Behind the hull of a 5-knot underwater vehicle, water must close in smoothly over the motor housing toward the propeller; this part guides it and floods freely. With x aft from the hull's step, the hull arrives at radius 106.5, sloping in by 8 degrees, and offers a seat at radius 103.2 with M4 threads at x 8, at 71, 118, 242 and 289 degrees from the top. The motor housing has a flange of radius 94 from x 41 to 49, and behind it a barrel of radius 48 with M4 threads at x 146 (114 and 246 degrees). An end cone continues the barrel from x 188, with M3 threads at x 191 (0, 120 and 240). Four fin shafts with 48 mm flanges stand at x 0, 45 degrees off the upright. Their fins sweep down to radius 108 at x 0 and 97 at x 90. A handle's foot, 36 mm wide, runs along the top to x 65, its underside 105.5 above the axis at x 0 and sloping down by 9.5 degrees, with a tapping screw at x 59. Twelve a year.

Since it floods, the fairing carries only the flow, and a 3 mm shell is enough. I print it in PA12: it doesn't corrode, weighs almost nothing in water, and needs no mould for its posts and pads.

The outside is one arc of 810 mm radius, which continues the hull's slope and falls to radius 52.5 at x 195. It stays under the fins all the way.

In front it laps over the hull's seat with 0.3 mm of play, held by four screws. At the rear the shell stands clear of the barrel, so two 12 mm posts and three small pads reach in to it. The posts' screw heads are sunk almost flush; the low heads on the pads stand about 1 mm proud.

The front edge has four half-round notches of 50 mm diameter for the fin flanges. On top a flat is cut for the handle's foot, with a boss beneath for its screw. Two 6 mm holes, above and below, let air out and water in.

The part in build123d (millimetres):

```python
"""Tail fairing, drawn in its place on the vehicle: X is the hull's axis and counts from the nose, so the hull's step (x 0 in the brief) lies at 1697. Z points up."""

import math
from typing import NamedTuple
from build123d import *

UP = (Align.CENTER, Align.CENTER, Align.MIN)
DOWN = (Align.CENTER, Align.CENTER, Align.MAX)
CLEAR = {2.5: 2.9, 3: 3.4, 4: 4.5, 5: 5.5, 6: 6.6, 8: 9}


def radial(x, clock, r, side=0):
    """A place that looks outward from the hull's axis."""
    return Rot(clock, 0, 0) * Pos(x, side, r)


def round_axis(place, clocks):
    return [Rot(clock, 0, 0) * place for clock in clocks]


def lifted(places, height):
    return [place * Pos(0, 0, height) for place in places]


class Holes(NamedTuple):
    """A line of a hole table. Each place is a mouth that looks out of the piece; `above` is the stock over it."""
    kind: str
    places: list
    d: float
    depth: float = 0
    above: float = 0
    through: bool = True
    pitch: float = 0
    sink: float = 0

    @property
    def core(self):
        """Tap drill, and how deep it goes."""
        return round(self.d - self.pitch, 2), self.depth + (0 if self.through else 1.6 * self.pitch)


def drilled(places, d, depth, above=0, sink=0, through=True):
    return Holes("drill", places, d, depth, above, through, sink=sink)


def spot_faced(places, d, above):
    return Holes("spot", places, d, 0, above)


def cut_holes(table):
    for hole in table:
        with Locations(*lifted(hole.places, hole.above)):
            Cylinder(hole.d / 2, hole.above + hole.depth, align=DOWN, mode=Mode.SUBTRACT)
        with Locations(*hole.places):
            if hole.kind == "tap" and not hole.through:
                Cylinder(hole.core[0] / 2, hole.core[1], align=DOWN, mode=Mode.SUBTRACT)
            if hole.sink:
                Cone(hole.d / 2, hole.sink / 2, (hole.sink - hole.d) / 2, align=DOWN, mode=Mode.SUBTRACT)


def outline(points, plane=Plane.XY):
    """A closed sketch. A third number on a point makes the way to it an arc of that radius."""
    with BuildSketch(plane) as sketch:
        with BuildLine():
            for a, b in zip(points, [*points[1:], points[0]]):
                if len(b) > 2:
                    RadiusArc(a[:2], b[:2], b[2])
                else:
                    Line(a[:2], b[:2])
        make_face()
    return sketch.sketch


def half_section(outside, inside=None, plane=Plane.XY):
    inside = inside or [(outside[0][0], 0), (outside[-1][0], 0)]
    return outline([*outside, *inside[::-1]], plane)


R = 115
TAIL_SEAM = 1580
CONE_SEAM = 1697
CONE_END = 1892
TAIL_ARC = 810
SHELL = 3  # wall of the printed fairings
SHELL_PLAY = 0.3


def tail_r(x):
    return round(R - TAIL_ARC + math.sqrt(TAIL_ARC**2 - (x - TAIL_SEAM) ** 2), 2)


JOINT_CLOCKS = (0, 120, 240)
FIN_X = CONE_SEAM
FIN_CLOCKS = (45, 135, 225, 315)
FINS = [radial(FIN_X, clock, 0) for clock in FIN_CLOCKS]
CARTRIDGE_SEAT = 96.5
CARTRIDGE_FLANGE = 48
CONE_SEAT = SHELL + SHELL_PLAY
AFT_PAD = Pos(CONE_SEAM, 0, 105.5)  # the aft handle's foot kinks here, to follow hull and fairing
AFT_PAD_SLOPES = (5, 9.5)
AFT_FOOT = (1611, 1762)


def aft_pad(x, y=0, above=0):
    """A place on the seat of the aft handle."""
    slope = AFT_PAD_SLOPES[x > CONE_SEAM]
    return AFT_PAD * Rot(0, slope, 0) * Pos((x - CONE_SEAM) / math.cos(math.radians(slope)), y, above)


AFT_HANDLE_TIP_SCREW = aft_pad(1756)
CONE_SCREW_X, CONE_GRIP, CONE_CLOCKS = 1705, 2.6, (71, 118, 242, 289)
CONE_SCREWS = round_axis(Pos(CONE_SCREW_X, 0, tail_r(CONE_SCREW_X) - CONE_SEAT), CONE_CLOCKS)
CONE_REAR_X, CONE_REAR_CLOCKS, CONE_REAR_GRIP, CONE_VENT_X = 1843, (114, 246), 18.5, 1767
CONE_RIM_X, CONE_RIM_GRIP = 1888, 5.5
HOUSING_R = 48
CONE_REAR_SCREWS = round_axis(Pos(CONE_REAR_X, 0, HOUSING_R), CONE_REAR_CLOCKS)
CONE_RIM_SCREWS = round_axis(Pos(CONE_RIM_X, 0, HOUSING_R), JOINT_CLOCKS)


def tail_section(wall):
    return half_section([(CONE_SEAM, tail_r(CONE_SEAM) - wall), (CONE_END, tail_r(CONE_END) - wall, TAIL_ARC)])


with BuildPart() as room:
    revolve(tail_section(SHELL), Axis.X)
    with Locations(*CONE_REAR_SCREWS):  # posts down to the motor housing
        Cylinder(6, 30, align=UP, mode=Mode.SUBTRACT)
    with Locations(*lifted(CONE_RIM_SCREWS, 0.1)):  # pads on the end cone
        Box(12, 10, 15, align=UP, mode=Mode.SUBTRACT)
    with Locations(AFT_HANDLE_TIP_SCREW * Pos(0, 0, -12)):
        Cylinder(4.5, 20, align=UP, mode=Mode.SUBTRACT)
with BuildPart() as fairing:
    revolve(tail_section(0), Axis.X)
    add(room.part, mode=Mode.SUBTRACT)
    with Locations(aft_pad(CONE_SEAM + 0.01) * Pos(-2, 0, 0)):  # seat of the aft handle
        Box(AFT_FOOT[1] - CONE_SEAM + 6, 70, 6, align=(Align.MIN, Align.CENTER, Align.MIN), mode=Mode.SUBTRACT)
    cut_holes([drilled(lifted(FINS, R), CARTRIDGE_FLANGE + 2, R - CARTRIDGE_SEAT),
               drilled(lifted(CONE_SCREWS, CONE_GRIP), CLEAR[4], 4), spot_faced(lifted(CONE_SCREWS, CONE_GRIP), 8.5, 3),
               drilled(lifted(CONE_REAR_SCREWS, CONE_REAR_GRIP), CLEAR[4], CONE_REAR_GRIP), spot_faced(lifted(CONE_REAR_SCREWS, CONE_REAR_GRIP), 8, 8),
               drilled(lifted(CONE_RIM_SCREWS, CONE_RIM_GRIP), CLEAR[3], CONE_RIM_GRIP), spot_faced(lifted(CONE_RIM_SCREWS, CONE_RIM_GRIP), 6.2, 4),
               drilled([AFT_HANDLE_TIP_SCREW], 2.8, 13, above=1), drilled(round_axis(Pos(CONE_VENT_X, 0, R), (0, 180)), 6, 30)])

result = fairing.part
```
